A servo motor's case is an open tube at the rear, and this part closes it. It is the face that people touch when they handle the motor.

- The tube's end is 42 mm wide and 58.5 mm high, corners R6. The shaft's axis is 21 mm above the underside, on the centre line.
- Four M2.5 countersunk screws (heads 4.5 mm across) hold it, at ±17.2 mm across and 33.4 mm above the axis, and at ±9 mm across and 17.7 mm below it. Heads must not stand proud.
- It may add up to 3 mm to the motor's length.
- No load beyond the screws' clamping; dry room.
- Quantity: 1,500 a year.

A flat cover with four holes is a sheet part: 5052-H32, laser-cut to the tube's outline, then milled and anodised.

The screw heads set the thickness. Each countersink narrows to the 3 mm clearance hole 1.25 mm below the face, so a 1.5 mm sheet holds the whole cone with 0.25 mm of straight hole under it. A 1 mm sheet would let the cone break through and widen the hole at the back.

The mouth of each sink is a straight 4.8 mm bore that closes round the 4.5 mm head, so no wide ring shows around it. The outer edge is rounded to R1 for the hand. The inner edge, against the tube, stays square.

The part in CadQuery (millimetres):

```python
"""End plate."""

import cadquery as cq

WIDTH, HEIGHT, CORNER = 42, 58.5, 6
HALF = WIDTH / 2  # also the height of the shaft
PLATE_T = 1.5
PLATE_EDGE_R = 1
M2_5 = 2.5
M3 = 3
CLEAR = {M2_5: 3, M3: 3.4}
CONE_D = {M2_5: 5.5, M3: 6.3}
SINK_D = {M2_5: 4.8, M3: 5.6}  # a stepped sink that closes round the head
UPPER_PORT = (17.2, 33.4)
LOWER_PORT = (9, -17.7)
PORTS = [(side * u, v) for u, v in (UPPER_PORT, LOWER_PORT) for side in (-1, 1)]


def stepped_sink(d, depth):
    """The room for a countersunk screw that lies flush with z = 0."""
    rim, hole, cone = SINK_D[d] / 2, CLEAR[d] / 2, CONE_D[d] / 2
    return (
        cq.Workplane("XZ")
        .polyline([(0, 0), (0, -depth), (hole, -depth), (hole, hole - cone), (rim, rim - cone), (rim, 0)])
        .close()
        .revolve(360, (0, 0), (0, 1))
    )


plate = (
    cq.Workplane("XY")
    .box(WIDTH, HEIGHT, PLATE_T, centered=(True, False, False))
    .translate((0, -HALF, 0))
    .edges("|Z")
    .fillet(CORNER)
    .faces(">Z")
    .edges()
    .fillet(PLATE_EDGE_R)
)
sink = stepped_sink(M2_5, PLATE_T)
for u, v in PORTS:
    plate = plate.cut(sink.translate((u, v, PLATE_T)))

result = plate
```
